A small hatch in the steel deck of a pallet-carrying robot gives access to plugs below. This part supports the hatch from beneath and keeps spills out. All sizes are in mm from the hatch's centre, x across and y to the rear.

- Hatch: 184 × 156 × 5, corner radius 6, flush with the 5 mm deck. Four M3 countersunk screws, 10 long, at (±85, ±48).
- The deck's opening is 186 × 158. The part is fixed under the deck for good, and the joint must be tight.
- A frame bar under the deck begins at y = 86; keep clear of it.
- Hands and plugs need an opening of at least 140 × 115.
- The seal is a self-adhesive sponge strip, 2.5 wide and 2 high, which wants 30% squeeze.
- The hatch must bear on metal, not on the sponge.
- 100 needed a year.

To lie flush, the 5 mm hatch must rest level with the deck's underside. A flat frame welded there does that without spacers. I laser-cut it from 5 mm S235, which welds to the deck all round and gives the M3 screws 5 mm of thread.

The outside is 214 mm wide and runs from y = −93 to 82. Three sides lap the deck by 14 mm. The rear laps it by only 3, because the frame bar starts at 86; that leaves 4 mm clear and makes this the delicate weld.

The opening is 154 × 126 mm. Round it a milled groove, 3 wide and 1.4 deep, follows the hatch's edge. The 2 mm sponge stands 0.6 proud, and when the hatch sits down on steel it is squeezed by 0.6/2 = 30%, however hard the screws are turned. The groove runs outside the screws and shuts the gap round the hatch. Only the countersunk heads, which seat on steel, have no seal.

CAD program (CadQuery, mm):

```python
"""Hatch ledge."""

import cadquery as cq


def four(x, y):
    return [(x, y), (-x, y), (-x, -y), (x, -y)]


THIN = 5
TOP_HATCH = (184, 156)
TOP_HATCH_R = 6
TOP_HATCH_SCREW = (85, 48)
LEDGE, LEDGE_OPENING = (-107, 107, -93, 82), (154, 126)  # a frame under the hatch, seal-welded all round to the deck
SEAL_INSET = 2.5
SEAL_GROOVE = (3, 1.4)


def rounded(width, height, radius, depth, centre=(0, 0), z=0):
    return (
        cq.Workplane("XY", origin=(*centre, z))
        .rect(width, height)
        .extrude(depth)
        .edges("|Z")
        .fillet(radius)
    )


def span(x0, x1, y0, y1, radius, depth):
    return rounded(x1 - x0, y1 - y0, radius, depth, ((x0 + x1) / 2, (y0 + y1) / 2))


LEDGE_TAPS = {3: four(*TOP_HATCH_SCREW)}


def seal_band(width, z, depth):
    """A closed band of that width, under the edge of the hatch."""
    outer, inner = (
        rounded(TOP_HATCH[0] - 2 * inset, TOP_HATCH[1] - 2 * inset, TOP_HATCH_R - inset, depth, z=z)
        for inset in (SEAL_INSET - width / 2, SEAL_INSET + width / 2)
    )
    return outer.cut(inner)


def make_hatch_ledge():
    ledge = (
        span(*LEDGE, TOP_HATCH_R, THIN)
        .cut(rounded(*LEDGE_OPENING, TOP_HATCH_R, THIN))
        .cut(seal_band(SEAL_GROOVE[0], THIN, -SEAL_GROOVE[1]))
    )
    for thread, points in LEDGE_TAPS.items():
        ledge = ledge.cut(cq.Workplane("XY").pushPoints(points).circle(thread / 2).extrude(THIN))
    return ledge


result = make_hatch_ledge()
```
